Flux, grip and price matter most in this sheet. It is repeated to build a brushless motor's 25 mm stator core.
- Rotor: ten poles, 45 mm across, inside the core, at up to 3000 rpm.
- Winding: three phases of four coils, each wound on its own tooth with three 0.8 mm strands laid in together from the bore.
- Body: aluminium, 80 mm bore, heated to 150 °C to take the core; it must still grip at 120 °C.
- On the +y side, flutes interrupt the bore from x = ±14.5 to ±25 mm, and leave room to a 42 mm radius from x = ±18 to ±25 mm.
- The core passes on 0.48 N m.
- 250,000 sheets a year.

Twelve coils need twelve teeth. At 250,000 sheets a year a progressive die is the obvious tool, and 0.5 mm M400-50A makes the core in 50 sheets, bonded by their varnish. Pole pairs pass at 3000/60 × 5 = 250 Hz, which this ordinary grade can serve.

The bore is 46 mm, for a 0.5 mm air gap. Teeth are 6.5 mm wide with parallel flanks. The ring behind the slots is at least 4.3 mm thick, more than half a tooth, since each tooth's flux divides two ways. Slot mouths of 2.5 mm let the strands in.

The outside is 80.1 mm. At 150 °C the body opens by about 0.2 mm and the core drops in. At 120 °C aluminium outgrows steel by about 0.075 mm, so a little grip remains. Two round lugs, 34.5° either side of +y, therefore reach into the flutes. They line up the stack and stop it turning if the grip fails.

CAD program (CadQuery, mm):

```python
"""Stator lamination."""

from math import acos, cos, degrees, radians, sin
import cadquery as cq

SLOTS = 12
STATOR_D, STATOR_BORE, STATOR_GRIP = 80, 46, 0.1
SHEET = 0.5
TOOTH_W, SLOT_TOP, SLOT_BOTTOM, SLOT_MOUTH = 6.5, 24.5, 34.5, 2.5
HALF_SLOT = 180 / SLOTS
LUG_D, LUG_TURN = 4, 34.5  # two lugs line the stack up, and key it in the body's flutes


def polar(r, angle):
    return r * cos(radians(angle)), r * sin(radians(angle))


def slot_corners():
    """The corners of the stator slot that lies on +X, between two teeth with parallel flanks."""
    flank, half = TOOTH_W / 2, radians(HALF_SLOT)
    side = [(u * cos(half) + flank * sin(half), flank * cos(half) - u * sin(half)) for u in (SLOT_TOP, SLOT_BOTTOM)]
    return [(SLOT_TOP / cos(half), 0), *side, (SLOT_BOTTOM / cos(half), 0), *[(x, -y) for x, y in side[::-1]]]


def lamination_slot():
    """What one slot punch takes."""
    slot = (
        cq.Workplane("XY")
        .polyline(slot_corners())
        .close()
        .extrude(SHEET)
        .edges("|Z")
        .filter(lambda e: abs(e.Center().y) > 1)
        .fillet(0.3)
    )
    mouth = cq.Workplane("XY").center(SLOT_TOP, 0).rect(6, SLOT_MOUTH).extrude(SHEET)
    return slot.union(mouth)


# half the angle that a lug takes out of the rim
rim_r, lug_at = (STATOR_D + STATOR_GRIP) / 2, STATOR_D / 2
lug_half = degrees(acos((rim_r**2 + lug_at**2 - (LUG_D / 2) ** 2) / (2 * rim_r * lug_at)))
right, left = 90 - LUG_TURN, 90 + LUG_TURN

lamination = (
    cq.Workplane("XY")
    .moveTo(*polar(rim_r, right - lug_half))
    .threePointArc(polar(lug_at + LUG_D / 2, right), polar(rim_r, right + lug_half))
    .threePointArc((0, rim_r), polar(rim_r, left - lug_half))
    .threePointArc(polar(lug_at + LUG_D / 2, left), polar(rim_r, left + lug_half))
    .threePointArc((0, -rim_r), polar(rim_r, right - lug_half))
    .close()
    .extrude(SHEET)
    .edges("|Z")
    .fillet(0.5)
)
lamination = lamination.cut(cq.Workplane("XY").circle(STATOR_BORE / 2).extrude(SHEET))

slot = lamination_slot()
for i in range(SLOTS):
    lamination = lamination.cut(slot.rotate((0, 0, 0), (0, 0, 1), i * 360 / SLOTS))

result = lamination
```
